Live 220 V tabs on small switches stand only 2.6 mm from the earthed steel that the switches are screwed to, so an insulating layer is needed between the two, twice in each breaker and 3,000 times a year. Taking the foot of the switch's knob as datum, u along the switch and v toward the knob, the body covers u −4 to 24 and v −16 to 0, its M3 screws pass at (−1, −13) and (21, −3), and three tabs at u 3, 11 and 19 reach down to v −24.5, with push-on connectors. In one of the two places a welded boss of 65 mm diameter has its centre at (−30.3, −53.2), and 2 mm round it must stay free for the weld.

The layer only has to insulate and not burn, so it is flame-retardant polycarbonate film, 0.5 mm thick, die-cut flat. The switch's own screws hold it through two 3.2 mm holes.

Under the body it stands out by 1 to 2 mm. Below the tabs it has to do more, because a spark could creep round its edge. It runs on to v −36, which is 11.5 mm past the tabs' tips and backs the connectors too. Sideways at least 6 mm remain beyond the outer tabs.

A square corner at (−6, −36) would lie 30 mm from the boss's centre, on top of the boss. Rounded to 15 mm, the corner passes 3.3 mm outside it and clears the weld. The second place has no boss, but it takes the same piece, so one die serves both.

The model, in CadQuery:

```python
"""Partition separator."""

import cadquery as cq

SWITCH_HOLES = [(-1, -13), (21, -3)]
SEPARATOR_T, SEPARATOR_LAP = 0.5, 20
SWITCH_BODY = (-4, 24, -16, 0)


def separator(past_end, past_underside, corner=2):
    """Insulating sheet between a micro switch and the steel that it is screwed to."""
    u0, u1, v0, v1 = SWITCH_BODY
    length = u1 + past_end - (u0 - 2)
    width = v1 + 1 - (v0 - past_underside)
    return (
        cq.Workplane("XY", origin=(u0 - 2, v0 - past_underside, -SEPARATOR_T))
        .box(length, width, SEPARATOR_T, centered=False)
        .edges("|Z").edges(">X or >Y").fillet(2)
        .edges("|Z").edges("<Y").edges("<X").fillet(corner)
        .faces(">Z").workplane(origin=(0, 0, 0))
        .pushPoints(SWITCH_HOLES)
        .hole(3.2)
    )


result = separator(2, SEPARATOR_LAP, 15)
```
